On the side of a robot's hollow lower arm a window of 96 by 106 mm gives access to the cables, and it needs a removable cover. The machined pad round it measures 140 by 150 mm and has four M6 threads, 116 by 126 mm apart, centred on the window. A soft foam gasket, 1.5 mm thick and squeezed to 1 mm at about 0.05 N/mm², seals against dust and paint splashes. When the arm leans fully back, one corner of the cover passes behind a fixed housing that stands 6 mm off the pad; that housing has its own recess for the screw head. The cover carries no load from the arm, and 1,500 are wanted a year.

Six millimetres between pad and housing are all there is at the tight corner. The gasket takes 1, and a flat plate of 3 leaves 2 mm for paint and tolerances. A formed or cast lid with a raised edge would eat that up.

Three millimetres is stiff enough with only four screws. The foam pushes back with about 1 N per mm of edge, so over the longest gap of 126 mm the plate, taken as a hinged beam of half its width, bows roughly 0.1 mm, a fifth of the foam's squeeze.

The plate is 136 by 146 mm, 2 mm inside the pad on each side, with corners rounded by 8 mm. It overlaps the window by 20 mm all round, which gives the gasket its land and the screws their place. Holes of 6.6 mm clear the M6 screws.

S235 sheet is cut by laser, holes included, then tumbled to break the edges, and painted.

CAD program (build123d, mm):

```python
"""Arm plate. The origin lies on the arm's shoulder axis, so the window's centre is at x = 0, y = 215; z = 0 is the outer face."""

import math
from typing import NamedTuple
from build123d import *

PITCH = {4: 0.7, 5: 0.8, 6: 1, 8: 1.25, 10: 1.5, 12: 1.75, 16: 2, 20: 2.5}
CLEARANCE = {4: 4.5, 5: 5.5, 6: 6.6, 8: 9, 10: 11, 12: 13.5, 16: 17.5}
DRILL_POINT = 140
LEAD_IN = 0.5
O_RING_GROOVE = (2.8, 1.55)
CUT = Mode.SUBTRACT
ORIGIN = (0, 0)


def point(axis, u, v, level):
    """The point u, v across the axis, at a level along it."""
    return Vector({"X": (level, u, v), "Y": (u, level, v), "Z": (u, v, level)}[axis])


def facing(face, level=0, at=ORIGIN):
    """The place whose z looks along a face's name ("-Y"), or along the normal of a slanted plane."""
    if isinstance(face, Plane):
        return face.location * Pos(*at, level)
    axis = face[1]
    return Plane(point(axis, *at, level), point(axis, 1, 0, 0), point(axis, 0, 0, int(face[0] + "1"))).location


def grid(us, vs):
    return tuple((u, v) for u in us for v in vs)


def rect(u0, u1, v0, v1, radius=0):
    return [(u0, v0, radius), (u1, v0, radius), (u1, v1, radius), (u0, v1, radius)]


def sketch(axis, level, corners):
    """A face through corners (u, v) or (u, v, radius)."""
    spots = [point(axis, *corner[:2], level) for corner in corners]
    bends = []
    for before, here, after, corner in zip([spots[-1], *spots], spots, [*spots[1:], spots[0]], corners):
        radius = corner[2] if len(corner) > 2 else 0
        a, b = (before - here).normalized(), (after - here).normalized()
        half = math.radians(a.get_angle(b)) / 2
        if radius:
            leg, sag = radius / math.tan(half), radius / math.sin(half) - radius
            bends.append([here + a * leg, here + (a + b).normalized() * sag, here + b * leg])
        else:
            bends.append([here])
    edges = []
    for bend, following in zip(bends, [*bends[1:], bends[0]]):
        if len(bend) == 3:
            edges.append(Edge.make_three_point_arc(*bend))
        if (following[0] - bend[-1]).length > 1e-6:
            edges.append(Edge.make_line(bend[-1], following[0]))
    return Face(Wire(edges))


def spun(profile, axis="Z", at=ORIGIN):
    """A revolved profile of (diameter, level) or (diameter, level, radius)."""
    section = sketch("Y", 0, [(d / 2, *rest) for d, *rest in profile])
    return Solid.revolve(section, 360, Axis.Z).moved(facing("+" + axis, 0, at))


def tube(bore, d, start, end):
    return spun([(bore, start), (d, start), (d, end), (bore, end)])


class Holes(NamedTuple):
    """Like holes that enter a face at a level."""

    face: object
    level: float
    spots: tuple
    d: float
    depth: float
    kind: str = "drilled"  # or tapped, reamed, flat (a counterbore or spot face), bored (a seat with a lead-in), gland (for an O-ring), groove (for a snap ring)
    blind: bool = False
    fine: float = 0  # the pitch of a fine thread

    @property
    def pitch(self):
        return self.fine or PITCH.get(self.d, 0)

    @property
    def drill(self):
        return {"tapped": round(self.d - self.pitch + 0.01, 1), "reamed": round(self.d) - (0.2 if self.d < 13 else 0.5)}.get(self.kind, self.d)

    @property
    def drill_depth(self):
        return self.depth + self.blind * (3 * self.pitch if self.kind == "tapped" else 2 * (self.kind == "reamed"))

    def places(self, lift=0):
        return [facing(self.face, self.level, at) * Pos(0, 0, lift) for at in self.spots]

    def cutters(self):
        mouth = [(self.d + 2 * LEAD_IN, 0), (self.d, -LEAD_IN)] if self.kind == "bored" else [(self.d, 0)]
        floor = [(0, -self.depth)]
        if self.blind:
            tip = self.drill / 2 / math.tan(math.radians(DRILL_POINT / 2))
            floor = [(self.drill, -self.depth), (self.drill, -self.drill_depth), (0, -self.drill_depth - tip)]
        cutter = spun(dict.fromkeys([(0, 0), *mouth, (self.d, -self.depth), *floor]))
        if self.kind == "gland":
            cutter = tube(self.d, self.d + 2 * O_RING_GROOVE[0], -self.depth, 0)
        return [cutter.moved(place) for place in self.places()]


def tapped(face, level, spots, d, depth, blind=True):
    return Holes(face, level, tuple(spots), d, depth, "tapped", blind)


PLATE = 3
WINDOW_FACE = 249
ARM_PLATE = rect(-68, 68, 142, 288, 8)
WINDOW_SCREWS = tapped("+Y", WINDOW_FACE, grid((-58, 58), (152, 278)), 6, 10)
corners = ARM_PLATE
screws = WINDOW_SCREWS
windows = ()
thickness = PLATE

with BuildPart() as cover:
    with BuildSketch():
        add(sketch("Z", 0, corners))
        with Locations(*screws.spots):
            Circle(CLEARANCE[screws.d] / 2, mode=CUT)
        for window in windows:
            add(sketch("Z", 0, window), mode=CUT)
    extrude(amount=thickness)

result = cover.part
```
